An eccentric strap rocks a cross shaft in our bag sewing machine, and the shaft drives the thread spreader. Design the arm that turns the strap's push into the shaft's rocking.

Use the plane of the strap's ball as datum. The ball's centre is 27 mm from the shaft's axis. The ball has a stud with an M6 thread, and its shoulder is 10 mm from the centre, pointing at the shaft. The shaft is 11.96 mm in diameter, ground, and may be drilled. A bush's end face lies 8.2 mm to one side of the datum and another rocker's hub 7.4 mm to the other; your part runs between them and limits the shaft's end play. It rocks about 17° each way, 1,200 times a minute, with about 220 N at the ball, or 6 Nm, reversing. Its angle on the shaft sets the stitch timing and must never shift. Make 300 a year.

A torque that reverses 20 times a second hammers any play, so I separate timing from grip. A 4 mm cross pin through hub and shaft fixes the angle. A split hub with an M6 screw takes the torque. At 10 Nm the screw pulls about 8.3 kN, and with friction of 0.12 on the 12 mm shaft that alone holds 8,300 × 0.12 × 12 mm = 12 Nm, twice the load.

The part is C45, milled. The hub is 22 mm across and 15.2 mm long, which leaves 0.2 mm at each end. A 13 mm boss ends 17 mm from the axis, where the stud's shoulder seats, and is tapped M6 through to the bore. The clamping lug stands on the opposite side, with its screw 11.5 mm from the axis, clear of the shaft. The pin crosses at right angles to both. The 1.5 mm slit is sawn last, after reaming and tapping, so that the bore stays round while it is cut.

The model, in CadQuery:

```python
"""Spreader rocker."""

import cadquery as cq

SHAFT = 12
STUD = 10
CROSS_PIN = 4
ROCK_BALL = 27
PITCH_SCREW, CLEAR_SCREW = 6, 6.6  # tapped and clearance holes for M6

Z0, Z1 = -8, 7.2
HUB = 22
BOSS = 13

CLAMP_HALF, CLAMP_END, CLAMP_SCREW, SLIT = 10, 18, 11.5, 1.5  # of a split hub's lug

hub = (
    cq.Workplane("XY", origin=(0, 0, Z0))
    .circle(HUB / 2)
    .extrude(Z1 - Z0)
    .faces(">Z")
    .edges()
    .fillet(1)
)

# A round boss that points away from the piece's axis.
boss = cq.Workplane("YZ").circle(BOSS / 2).extrude(STUD - ROCK_BALL)

# A slit lug whose screw draws the hub tight on its shaft, against a torque that reverses.
lug = (
    cq.Workplane("XY", origin=(CLAMP_END / 2, 0, Z0 + 1))
    .rect(CLAMP_END, 2 * CLAMP_HALF)
    .extrude(Z1 - Z0 - 2)
    .edges("|Z")
    .fillet(2)
)

# The reamed bore and the cross pin's hole of a hub that carries torque.
bore = cq.Workplane("XY", origin=(0, 0, Z0 - 1)).circle(SHAFT / 2).extrude(Z1 - Z0 + 2)
pin_hole = cq.Workplane("XZ").circle(CROSS_PIN / 2).extrude(HUB / 2 + 1, both=True)

# The clamp screw's clearance hole, its tapped hole and the slit between them.
middle = (CLAMP_SCREW, 0, (Z0 + Z1) / 2)
clearance = cq.Workplane("XZ", origin=middle).circle(CLEAR_SCREW / 2).extrude(-CLAMP_HALF - 1)
thread = cq.Workplane("XZ", origin=middle).circle(PITCH_SCREW / 2).extrude(CLAMP_HALF + 1)
slit = cq.Workplane("XY", origin=(SHAFT / 2 - 1, 0, Z0 - 1)).box(
    CLAMP_END - SHAFT / 2 + 2, SLIT, Z1 - Z0 + 2, centered=(False, True, False)
)

# The stud's tapped hole, open to the bore.
stud_hole = (
    cq.Workplane("YZ", origin=(STUD - ROCK_BALL, 0, 0))
    .circle(PITCH_SCREW / 2)
    .extrude(14)
)

result = (
    hub.union(boss)
    .union(lug)
    .cut(bore)
    .cut(pin_hole)
    .cut(clearance)
    .cut(thread)
    .cut(slit)
    .cut(stud_hole)
)
```
